- Closes the sawn end of a receiver's aluminium front panel, one at the left and one at the right: 40,000 a year.
- The panel end to be covered is 22 mm deep and 114 mm high.
- Datum: the panel's front face and lower edge. Two tapped M3 holes, 10 mm deep, lie 6 mm behind the face, at 6 and 108 mm up.
- The screws are M3 countersunk, 12 mm long, and may not stand proud.
- Hands touch it whenever the set is lifted; it is used indoors.
- It carries no load beyond its own screws.

This is a flat cover that gets handled, so I cut it from 22 × 5 mm bar in 6063 aluminium, drill it and anodise it. The bar's long edges are rounded 0.5 mm, so the only cuts are the two ends at 114 mm. The saw leaves the edges round those two ends sharp, and they could cut the hands that lift the set, so I break them by 0.3 mm all round before the piece is anodised.

With 5 mm of thickness, a 12 mm screw still has 7 mm in the panel and doesn't reach the bottom of its 10 mm hole. The holes are 3.4 mm, countersunk at 90° to 6.8 mm. That takes 1.7 mm of depth and leaves 3.3 mm under the head. Both holes lie equally far from their ends, so the same piece turned upside down fits the other side, and one part number covers both.

CAD program (OpenSCAD, mm):

```openscad
// End trim, as it sits at the right; at the left it is upside down.
//
// The origin is the middle of the face that lies against the panel: x points to the
// rear, y up and z outward. The panel's front face is at x = -11, its lower edge at y = -57.

$fn = 96;

PANEL_H = 114;
PANEL_D = 22;
TRIM_T = 5;
PORT_IN = 6;
CLEAR = 3.4;
CSK = 2 * 3.4;
TRIM_HOLES = [for (s = [-1, 1]) [PORT_IN - PANEL_D / 2, s * (PANEL_H / 2 - PORT_IN)]];
ROUND = 0.5;
CHAMFER = 0.3;
eps = 0.01;

// rounded bar along y, its section drawn in by inset all round
module bar(length, inset = 0) {
    translate([0, 0, TRIM_T / 2])
        rotate([90, 0, 0])
            linear_extrude(height = length, center = true)
                offset(r = ROUND - inset)
                    square([PANEL_D - 2 * ROUND, TRIM_T - 2 * ROUND], center = true);
}

// through hole with a 90 degree countersink at the outer face
module csk_hole() {
    rotate_extrude()
        polygon([
            [0, -eps],
            [CLEAR / 2, -eps],
            [CLEAR / 2, TRIM_T - (CSK - CLEAR) / 2],
            [CSK / 2 + eps, TRIM_T + eps],
            [0, TRIM_T + eps]
        ]);
}

module trim() {
    difference() {
        // breaks the sharp edges round the sawn ends
        hull() {
            bar(PANEL_H - 2 * CHAMFER);
            bar(PANEL_H, CHAMFER);
        }
        for (p = TRIM_HOLES)
            translate(p) csk_hole();
    }
}

trim();
```
